The drone's load hook is held shut by a link between the hook's tail and a servo crank. We need 36 links a year.

Work in the link's plane, with the hook's pin at (0, 0) and the crank's pin at (61.3, 0). Both pins have a 4 mm shoulder, 3 mm long, and the link must turn freely on them through the crank's 114° swing. When shut, the link's edge rests on a 6 mm stop pin at (46.3, 8.5). A spring of 1.1 mm wire runs to a fixed pin at (138, −17.5). Hooked 77.5 mm from there, it pulls with some 18 N and must press the link onto the stop.

With the whole load on one hook, the link is pushed with 320 N. Without current, a person must open it with a finger. The side plates' edge lies at y = −52, near x = 68. Rain and resin get in.

Everything acts in one plane, so the link is a flat profile, laser cut from 2.5 mm 7075-T6 and anodised. On 3 mm shoulders that leaves 0.5 mm of side play.

The bar is 11 mm wide, which puts its edge exactly on the stop pin. The pin holes are 4.05 mm. At 320 N they bear 320 / (4 · 2.5) = 32 MPa, and the strip would buckle sideways only at about 2.7 kN.

A tab of the same width branches off near the crank's pin and ends 65 mm from the pins' line. That is some 13 mm outside the side plates, enough for a finger. The spring's 3 mm eye sits on this tab at (64, −40), so its pull has a part toward the stop and no separate bracket is needed.

The part in CadQuery (millimetres):

```python
"""Release link."""

import math
import cadquery as cq

PIN_PLAY = 0.05  # of a bought pin in its reamed hole
CHEEK_T = 2.5
TAIL = (-44, -12)  # the link's pin on the hook, when shut; it and CRANK_AT are measured from the hook's pivot, with y up
CRANK_AT = (-22, 64)
CRANK_R = 18
PAST_CENTRE = 8
CRANK_TURN = -math.degrees(math.atan2(CRANK_AT[0] - TAIL[0], CRANK_AT[1] - TAIL[1])) - PAST_CENTRE  # from straight down, when shut
CRANK_PIN = (
    CRANK_AT[0] + CRANK_R * math.sin(math.radians(CRANK_TURN)),
    CRANK_AT[1] - CRANK_R * math.cos(math.radians(CRANK_TURN)),
)
LINK_L = math.dist(TAIL, CRANK_PIN)
LINK_W = 11
LINK_PIN = 4
TAB, TAB_EYE, TAB_EYE_D = [(52, 0), (70, -60)], (64, -40), 3  # on the link, from its pin at (0, 0); pressed toward -x, the tab opens the hook without current


def make_release_link():
    tab_l = math.dist(*TAB)
    tab_plane = cq.Plane(
        origin=(*TAB[0], 0),
        xDir=(TAB[1][0] - TAB[0][0], TAB[1][1] - TAB[0][1], 0),
        normal=(0, 0, 1),
    )
    tab = (
        cq.Workplane(tab_plane)
        .moveTo(0, -LINK_W / 2)
        .lineTo(tab_l, -LINK_W / 2)
        .threePointArc((tab_l + LINK_W / 2, 0), (tab_l, LINK_W / 2))
        .lineTo(0, LINK_W / 2)
        .close()
        .extrude(CHEEK_T)
    )
    return (
        cq.Workplane("XY")
        .center(LINK_L / 2, 0)
        .slot2D(LINK_L + LINK_W, LINK_W)
        .extrude(CHEEK_T)
        .union(tab)
        .faces(">Z")
        .workplane(origin=(0, 0, 0))
        .pushPoints([TAB_EYE])
        .hole(TAB_EYE_D)
        .faces(">Z")
        .workplane(origin=(0, 0, 0))
        .pushPoints([(0, 0), (LINK_L, 0)])
        .hole(LINK_PIN + PIN_PLAY)
    )


result = make_release_link()
```
